One a year is needed of the rear wall for a field robot's lift-off electronics box, which takes in cooling air, carries the start button and holds the box down at the back. From the middle of the outer face, at the height of the deck that the box stands on, frame screws M5 lie 128.8 mm to each side, 11 and 117 mm high; a louvred inlet, 92 mm square with a 70 mm opening and M4 threads 40 mm out each way, is centred 61 mm high; the button, with a 16 mm nose and M4 threads 15 mm either side, sits 85 mm to the right and 84 mm high. M4 thumb screws hold the box to the deck, 18.8 mm behind the wall and 70 mm to each side. The lid lies 127 mm up and folds down behind the wall; lifting the robot by the box pulls about 140 N through the thumb screws, and rain hits this face.

Thumb screws behind the wall need something to press on, so the sheet's lower edge folds back into a foot. That makes it a single piece of 1.2 mm 5052-H32, laser cut and bent once.

The foot is 280 mm wide, like the wall, and reaches 26.8 mm behind it, past the screws at 18.8 mm. Each thumb screw takes 70 N through a collar 8 mm across, and its pull spreads over some 8 + 2 x 19 = 46 mm of the fold. There the fold sees about 70 x 19 / (46 x 1.2² / 6) = 120 MPa, which the sheet, with a yield of about 190 MPa, takes without setting.

The wall is 280 mm wide and ends 125.8 mm up, 1.2 mm under the lid, which clears the inside of the lid's bend. The lid's lip then lies flat against the outer face and sheds the rain. Below, the foot lies on the deck over the wall's whole width. The thumb screws alone would need only some 200 mm of it, but beside such a foot the wall would end 2.4 mm above the deck, over 40 mm at each end, and rain could run in there.

The inlet gets a 70 mm square opening with 5 mm corner radii and four 4.5 mm holes. The button's nose passes a 16.5 mm hole.

The part in build123d (millimetres):

```python
"""Box rear. Origin amid the outer face, level with the foot's underside; x points left, seen from behind"""

from build123d import *

X, Y, Z = Vector(1, 0, 0), Vector(0, 1, 0), Vector(0, 0, 1)
SIDES = (1, -1)  # left, right
SHEET = 1.2
CHEEK_T = 3
CLEAR = {3: 3.4, 4: 4.5, 5: 5.5, 6: 6.6}  # ISO 273 medium
BAR = 20
HALF = BAR / 2
SIDE = 140
REAR = 280
BELLY = 75
DECK = 251
REAR_BAR = REAR - SHEET - HALF
BOX_REAR = 250
BOX_TOP = 378
BOX_H = BOX_TOP - DECK
BOX_X = SIDE - SHEET - HALF
BOX_LOW_SCREW = 11
BOX_FLANGE = 28
BOX_FLANGE_W = 2 * SIDE  # as wide as the wall, which would else end above the deck at both corners and let rain in
BOX_FLANGE_SCREW_X = 70
VENT_OPENING = 70
BOOM_Z = 459
SPRAYER_Y = 370
SPRAYER_TOP = BOOM_Z - HALF
TRAY_Z = DECK + SHEET


def seat(point, way, along=None):
    """A place at point whose z points along way."""
    return Location(Plane(origin=point, z_dir=way, x_dir=along))


def four(x, y):
    return [(a * x, b * y) for a in SIDES for b in SIDES]


def two(x, y):
    return [(x, y), (-x, -y)]


UNITS = {
    "Motor controller": (115, 76, 24, four(50, 30), [Pos(0, y, BELLY + SHEET) * Rot(0, 0, turn) for y, turn in ((-232, 0), (214, 180))]),
    "Computer": (170, 120, 50, four(72, 40), [Pos(28, -150, TRAY_Z)]),
    "Network switch": (100, 26, 42, two(38, 0), [seat((-101, -26, TRAY_Z), Z, Y)]),
    "Board computer": (90, 26, 60, two(35, 0), [seat((-101, 80, TRAY_Z), Z, Y)]),
    "Converter 12 V": (74, 28, 56, two(28, 0), [seat((101, -46, TRAY_Z), Z, Y)]),
    "Converter 5 V": (44, 20, 40, two(14, 0), [seat((101, 30, TRAY_Z), Z, Y)]),
    "Radio stop receiver": (40, 44, 20, two(-12.5, 13.5), [seat((SIDE - SHEET, 191.5, 277.5), -X, -Y)]),
    "Inertial unit": (58, 40, 22, two(22, 13), [seat((SHEET - SIDE, -100, 334), X, Y)]),  # far from motors, fan and battery leads
    "Start button": (40, 26, 22, two(15, 0), [seat((-85, BOX_REAR - SHEET, 335), -Y, X)]),
    "Air inlet": (92, 92, 12, four(40, 40), [seat((0, BOX_REAR, 312), Y, -X)]),
    "Main switch": (56, 40, 34, two(21, 0), [seat((-78, REAR - SHEET, 197), -Y, X)]),
    "Main fuse holder": (44, 24, 34, two(16, 0), [seat((-78, REAR - SHEET, 230), -Y, X)]),
    "Charging socket": (44, 28, 26, two(16, 0), [seat((78, REAR - SHEET, 197), -Y, X)]),
    "Charging fuse holder": (44, 24, 34, two(16, 0), [seat((78, REAR - SHEET, 230), -Y, X)]),
    "Battery cut-off": (70, 44, 22, two(28, 14), [seat((0, REAR - SHEET, 208), -Y, X)]),
    "Spray tank": (96, 84, 80, four(16, 24), [seat((0, SPRAYER_Y, 220), -Y, X)]),
    "Spray pump": (64, 36, 36, two(22, 9), [seat((0, SPRAYER_Y + SHEET, 290), Y, Z)]),
    "Spray valve": (46, 32, 36, two(14, 0), [seat((0, SPRAYER_Y + SHEET, 364), Y, -X)]),
    "Sprayer button box": (48, 36, 23, two(16, 0), [Pos(0, SPRAYER_Y + 46, SPRAYER_TOP)]),
}
NOSES = {"Main switch": 22, "Main fuse holder": 16, "Charging socket": 18, "Charging fuse holder": 16, "Start button": 16}  # what passes through the sheet


def unit_screws(*names):
    """The places of these units' screws, under the sheet that carries them."""
    return [at * Pos(x, y, -SHEET) * Rot(180, 0, 0) for name in names for at in UNITS[name][4] for x, y in UNITS[name][3]]


def pierce(d, points, way=Z):
    """Holes through a sheet at these points."""
    with Locations(*[seat(p, way) for p in points]):
        Cylinder(d / 2, 2 * CHEEK_T + 1, mode=Mode.SUBTRACT)


def pierce_for(screws, origin):
    """Clearance holes for M4 screws, in a sheet whose origin lies there."""
    for at in screws:
        pierce(CLEAR[4], [at.position - origin], Plane(at).z_dir)


def pierce_for_units(names, origin):
    """The holes for these units' screws and noses."""
    pierce_for(unit_screws(*names), origin)
    for name in filter(NOSES.get, names):
        at = UNITS[name][4][0]
        pierce(NOSES[name] + 0.5, [at.position - origin], Plane(at).z_dir)


def block(x0, x1, y0, y1, z0, z1, mode=Mode.ADD):
    with Locations(((x0 + x1) / 2, (y0 + y1) / 2, (z0 + z1) / 2)):
        Box(abs(x1 - x0), abs(y1 - y0), abs(z1 - z0), mode=mode)


def edge(point, out, up):
    """A sheet's edge: x points off the edge, and the sheet lies from z = 0 to its thickness."""
    return Plane(origin=point, x_dir=out, z_dir=up)


def bend_axis(root, thick, angle, radius):
    return Axis(root.from_local_coords((0, 0, thick + radius if angle > 0 else -radius)), root.y_dir * (-1 if angle > 0 else 1))


def leaf_plane(root, thick, angle, radius=None):
    """Where the flat begins again beyond a bend."""
    axis, turn = bend_axis(root, thick, angle, radius or thick), abs(angle)
    return Plane(root.origin.rotate(Axis((0, 0, 0), axis.direction), turn) + axis.position - axis.position.rotate(Axis((0, 0, 0), axis.direction), turn),
                 *(way.rotate(Axis((0, 0, 0), axis.direction), turn) for way in (root.x_dir, root.z_dir)))


def flange(root, width, leaf, angle=90, thick=SHEET, radius=None):
    """A bend on that edge and the leaf beyond it: a length, or the corners of its outline. Gives the leaf's plane."""
    with BuildSketch(Plane(root.origin + root.z_dir * thick / 2, root.y_dir, root.x_dir)) as section:
        Rectangle(width, thick)
    revolve(section.sketch, bend_axis(root, thick, angle, radius or thick), abs(angle))
    plane = leaf_plane(root, thick, angle, radius)
    corners = leaf if isinstance(leaf, list) else [(leaf, -width / 2), (leaf, width / 2)]
    with BuildSketch(plane) as outline:
        Polygon((0, -width / 2), *corners, (0, width / 2), align=None)
    extrude(outline.sketch, thick, dir=plane.z_dir)
    return plane


BOX_CORNER_SCREWS = [(s * BOX_X, z) for s in SIDES for z in (BOX_LOW_SCREW, BOX_H - HALF)]

origin, bend = Vector(0, BOX_REAR, DECK), 2 * SHEET
with BuildPart() as rear:
    block(-SIDE, SIDE, -SHEET, 0, bend, BOX_H - SHEET)
    flange(edge((0, -SHEET, bend), -Z, Y), BOX_FLANGE_W, BOX_FLANGE - bend)
    pierce(CLEAR[5], [(x, 0, z) for x, z in BOX_CORNER_SCREWS], Y)
    pierce(CLEAR[4], [(s * BOX_FLANGE_SCREW_X, REAR_BAR - BOX_REAR, 0) for s in SIDES])
    pierce_for_units(("Start button", "Air inlet"), origin)
    with BuildSketch(Plane(UNITS["Air inlet"][4][0].position - origin, X, -Y)):
        RectangleRounded(VENT_OPENING, VENT_OPENING, 5)
    extrude(amount=SHEET, mode=Mode.SUBTRACT)

result = rear.part
```
